Four of these carry the motors of a quadcopter that pupils crash daily; with 400 craft a year we need 1,600.

Take the motor axis as datum, x outward. The motor sits on top on four M3 screws, on a 16 mm circle at 45° to x. These screws also hold a flat brace that ties each pair of arms together: at the front 5 mm thick, under the arms on two of the screws; at the rear 4 mm thick, between arm and motor on all four. The screw in its shaft's end has a 4.7 mm head and must be reachable from below. The motor's bell is 27.2 mm across and should not be the first thing to hit a wall. Inboard, two M3 frame screws at x -69 and x -79 clamp the arm between flat plates and spacers 8.5 mm wide.

The rotor lifts with 16 N. A 150 N vertical push at the motor must leave no lasting bend. A mechanic has to change the arm without removing the inner frame screw. Three 1.6 mm motor leads are taped along one edge.

Bending at the frame decides this piece. I use 7075-T6 plate, 5 mm thick, with a 10 mm wide bar. At the x -69 hole 6.4 mm of width remains, so 150 N gives 150 x 69 / (6.4 x 5² / 6) = 390 MPa, under a yield of about 500 MPa. At 16 N the stress is 41 MPa and the tip bends 0.24 mm.

The hole at x -69 is closed and holds the arm lengthwise. At x -79 there is an open slot: with the motor and brace unscrewed from the arm, the leads' tape cut, the outer screw out and the inner one slackened, the arm slides off.

The motor pad has a 5.5 mm radius round each screw and a 5.5 mm centre hole for the key. Beyond it a pointed guard reaches x 22.5, 8.9 mm past the bell, with a small window to save mass.

The outline is routed, then tumbled so that its edges do not cut the leads, and anodised black.

CAD program (build123d, mm):

```python
"""Arm."""

from math import acos, atan2, cos, degrees, hypot, radians, sin
from build123d import *

M3_CLEAR = 3.2
LEAD_IN = 0.3
ARM_T = 5
WINDOW_R = 1.5
ARM_W = 10
ARM_SCREWS = (69, 79)  # from the motor's axis: the closed hole, the open slot
ROOT_R, PAD_R, GUARD_REACH = 4.25, 5.5, 22.5
MOTOR_PCD, SHAFT_CLEAR = 16, 5.5  # standard motor foot: four M3 on a 16 mm circle
PAD_HOLE = MOTOR_PCD / 2 * cos(radians(45))
SIDES = (-1, 1)


def polar(r, angle, about=(0, 0)):
    return about[0] + r * cos(radians(angle)), about[1] + r * sin(radians(angle))


def belt(*circles):
    """The face inside a belt laid anticlockwise round circles (x, y, r); it passes inside those with a negative r."""
    pairs = list(zip(circles, circles[1:] + circles[:1]))
    normals = [degrees(atan2(b[1] - a[1], b[0] - a[0]) - acos((a[2] - b[2]) / hypot(b[0] - a[0], b[1] - a[1]))) for a, b in pairs]
    edges = []
    for (a, b), before, after in zip(pairs, normals[-1:] + normals, normals):
        turn = (after - before) % 360 if a[2] > 0 else -((before - after) % 360)
        edges.append(Edge.make_three_point_arc(*(polar(a[2], before + turn * f, a) for f in (0, 0.5, 1))))
        edges.append(Edge.make_line(polar(a[2], after, a), polar(b[2], after, b)))
    return Face(Wire(edges))


def both_sides(*circles):
    """The circles of the right side, rear to front, and their mirror images back along the left."""
    return circles + tuple((x, -y, r) for x, y, r in reversed(circles) if y)


def window(*corners):
    return belt(*((x, y, WINDOW_R) for x, y in corners))


def square(pitch, x=0):
    return [(x + i * pitch / 2, j * pitch / 2) for i in SIDES for j in SIDES]


PAD_HOLES = square(2 * PAD_HOLE)


def screw_holes(centres, top):
    """Clearance holes for M3 through the part in hand, with a lead-in in its top face."""
    with Locations([(x, y, top) for x, y in centres]):
        CounterSinkHole(M3_CLEAR / 2, M3_CLEAR / 2 + LEAD_IN, counter_sink_angle=90)


hole, slot = (-along for along in ARM_SCREWS)
with BuildPart() as arm:
    with BuildSketch():
        add(belt(*both_sides(
            (slot, 0, ROOT_R), (hole + 4, -1, ARM_W / 2 - 1), (-15.6, -ARM_W / 2 - 5, -5),
            (-PAD_HOLE, -PAD_HOLE, PAD_R), (0, -18, -8), (PAD_HOLE, -PAD_HOLE, PAD_R), (GUARD_REACH - 2, -1.6, 2))))
        add(window((13.3, -2.6), (18.3, 0), (13.3, 2.6)), mode=Mode.SUBTRACT)
        Circle(SHAFT_CLEAR / 2, mode=Mode.SUBTRACT)
        with Locations(PAD_HOLES):
            Circle(M3_CLEAR / 2, mode=Mode.SUBTRACT)
        with Locations((slot - ROOT_R, 0)):  # open, so that the arm slides off a slackened screw
            SlotCenterToCenter(2 * ROOT_R, M3_CLEAR, mode=Mode.SUBTRACT)
    extrude(amount=ARM_T)
    screw_holes([(hole, 0)], ARM_T)

result = arm.part
```
